Three of these handles on each dressing table, 900 a year in all, open a drop flap and two drawers. Each sits against a flat, upright wooden front 18 mm thick, which can be reached from behind; the smallest front is 234 mm wide and 87 mm high. Fingers hook in from below and pull straight out with up to 30 N. The user's sleeves and knees brush past, so nothing may catch, and the handle should suit teak fronts.

Since the fingers come from below, I shape a hood: 85 mm long, 22 mm deep and 16 mm high, in solid teak. Underneath, a cove 44 mm long and 12 mm wide is sunk 6 mm, and leaves a 5 mm lip in front for the fingertips. Its ends are round because a ball cutter makes it in one pass.

Sleeves slide off the top, which is rounded to 12 mm along the front and ends. In plan the front corners have a 20 mm radius. The back stays flat and sharp-edged to sit tight on the wood. Underneath, a sharp edge along the front and ends or a sharp rim on the cove would catch knees and fingertips. Both are rounded to 1 mm, which leaves 3 mm of the lip flat between them.

Two screws from behind keep the face clean. They are 56 mm apart, so the cove ends about 5 mm before their holes. The 2.1 mm pilots go 18 mm deep, for 35 mm screws through an 18 mm front, and stop about 2 mm short of the rounded face.

CAD program (CadQuery, mm):

```python
"""Pull. A hood, rounded above and coved below, with its back at y = 0."""

import math

import cadquery as cq

PULL_SCREW = (3, 35)
PILOT = 2.1
ROOM = 1  # beyond the tip of each screw
FRONT_T = 18
PULL_L, PULL_D, PULL_H, PULL_CORNER, PULL_R = 85, 22, 16, 20, 12
PULL_PITCH, COVE_L, COVE_W = 56, 44, 12  # screws, and the finger cove underneath
EDGE_R = 1  # underneath, along the front and ends and on the cove's rim
INSIDE = 0.1  # from the cove's outline in to the slot that starts it
PULL_BORING = PULL_SCREW[1] - FRONT_T + ROOM
BOTH = (-1, 1)


def pull_holes(up):
    return [(s * PULL_PITCH / 2, up) for s in BOTH]


cove_r = COVE_W / 2
cove_straight = (COVE_L - COVE_W) / 2  # from the middle to the centre of each round end
diagonal = cove_r * math.sqrt(0.5)

cove = (
    cq.Workplane("XY", origin=(0, -PULL_D / 2, -PULL_H / 2))
    .moveTo(-COVE_L / 2, 0)
    .threePointArc((-cove_straight - diagonal, -diagonal), (-cove_straight, -cove_r))
    .lineTo(cove_straight, -cove_r)
    .threePointArc((cove_straight + diagonal, -diagonal), (COVE_L / 2, 0))
    .close()
    .revolve(360, (0, 0, 0), (1, 0, 0))
)

# A shallow slot takes the rim's rounding, which the cove then meets at a blunt 165 degrees
rim = (
    cq.Workplane("XY", origin=(0, -PULL_D / 2, -PULL_H / 2))
    .slot2D(COVE_L - 2 * INSIDE, COVE_W - 2 * INSIDE)
    .extrude(EDGE_R + INSIDE / 2)
)

result = (
    cq.Workplane("XY")
    .box(PULL_L, PULL_D, PULL_H, centered=(True, False, True))
    .translate((0, -PULL_D, 0))
    .edges("|Z and <Y")
    .fillet(PULL_CORNER)
    .faces(">Z")
    .edges("not >Y")
    .fillet(PULL_R)
    .cut(rim)
    .faces("<Z")
    .edges("not >Y")
    .fillet(EDGE_R)
    .cut(cove)
    .faces(">Y")
    .workplane(origin=(0, 0, 0))
    .pushPoints(pull_holes(0))
    .hole(PILOT, PULL_BORING)
)
```
